- Job: carry an off-centre weight on a motor shaft and so shake a 54 g toy.
- Shaft: 2.0 mm, knurled. Datum is its free end, + toward the motor. The motor's front boss starts at +7.7 mm.
- Weight: M2 × 6 pan head screw, head 4 mm across and 1.6 mm high, with lock nut; about 0.4 g together. Wanted: close to 4 g·mm, and a gentler choice.
- Room: a guard of 13.7 mm radius; the weight must also pass a window from −5.3 to +5.1 mm.
- Speed 6,800 rpm; torque 0.25 mN·m running, 2.5 mN·m at stall; shaking force 2 N.
- It must find its own place along the shaft when pushed on.
- Dry, indoors. 20,000 a year.

For 4 g·mm a 0.4 g weight must sit about 10 mm out. I put the outer holes at 9.2 mm, which keeps the 4 mm screw head inside a 24 mm disc and leaves 1.7 mm to the guard. Inner holes at 6 mm give about two thirds of the shake. There are four pairs, evenly spaced, so the empty disc is balanced.

It is moulded in acetal, which is tough enough to stay stretched on a shaft. The bore is 1.95 mm, a press of 0.05 mm or 2.6% strain, in a 5 mm hub. The bore is 6.3 mm deep, and the hub ends 1.4 mm before the motor's boss. The bore is blind: its floor, 2.3 mm from the front face, stops on the shaft's end and centres the weight in the window. The gate is in the middle of that face, so no weld line runs along the stretched hub.

The part in FreeCAD (millimetres):

```python
"""Disc. Its front face is at z = 0 and +z runs toward the motor; the shaft's free end, the brief's datum, is at z = 2.3."""

from math import cos, radians, sin, tan

import FreeCAD as App
import Part
from FreeCAD import Vector

DRAFT = 1
LEAD_IN = 0.3
SHAFT_D = 2
DISC_D, DISC_T = 24, 1.6
HUB_D, HUB_L, HUB_PRESS, BORE_FLOOR = 5, 8.6, 0.05, 2.3  # the bore is blind, and stops on the shaft's end
WEIGHT_RADII = (6, 9.2)
WEIGHT_HOLE = 2.1
WEIGHT_ROWS = 4


def taper(height, angle=DRAFT):
    return height * tan(radians(angle))


disc = Part.makeCylinder(DISC_D / 2, DISC_T)
disc = disc.makeFillet(0.4, [e for e in disc.Edges if abs(e.CenterOfMass.z - DISC_T) < 0.01])

hub = Part.makeCone(HUB_D / 2, HUB_D / 2 - taper(HUB_L - DISC_T), HUB_L - DISC_T, Vector(0, 0, DISC_T))
disc = disc.fuse(hub).removeSplitter()
root = [e for e in disc.Edges if isinstance(e.Curve, Part.Circle) and abs(e.Curve.Radius - HUB_D / 2) < 0.01]
disc = disc.makeFillet(0.6, root)

holes = []
for radius in WEIGHT_RADII:
    for i in range(WEIGHT_ROWS):
        angle = radians(i * 360 / WEIGHT_ROWS)
        center = Vector(radius * cos(angle), radius * sin(angle), -1)
        holes.append(Part.makeCylinder(WEIGHT_HOLE / 2, DISC_T + 2, center))

bore = Part.makeCylinder((SHAFT_D - HUB_PRESS) / 2, HUB_L - BORE_FLOOR, Vector(0, 0, BORE_FLOOR))
sink_r = SHAFT_D / 2 + LEAD_IN
sink = Part.makeCone(sink_r, 0, sink_r / tan(radians(60 / 2)), Vector(0, 0, HUB_L), Vector(0, 0, -1))

for tool in holes + [bore, sink]:
    disc = disc.cut(tool)

result = disc.removeSplitter()
Part.show(result)
```
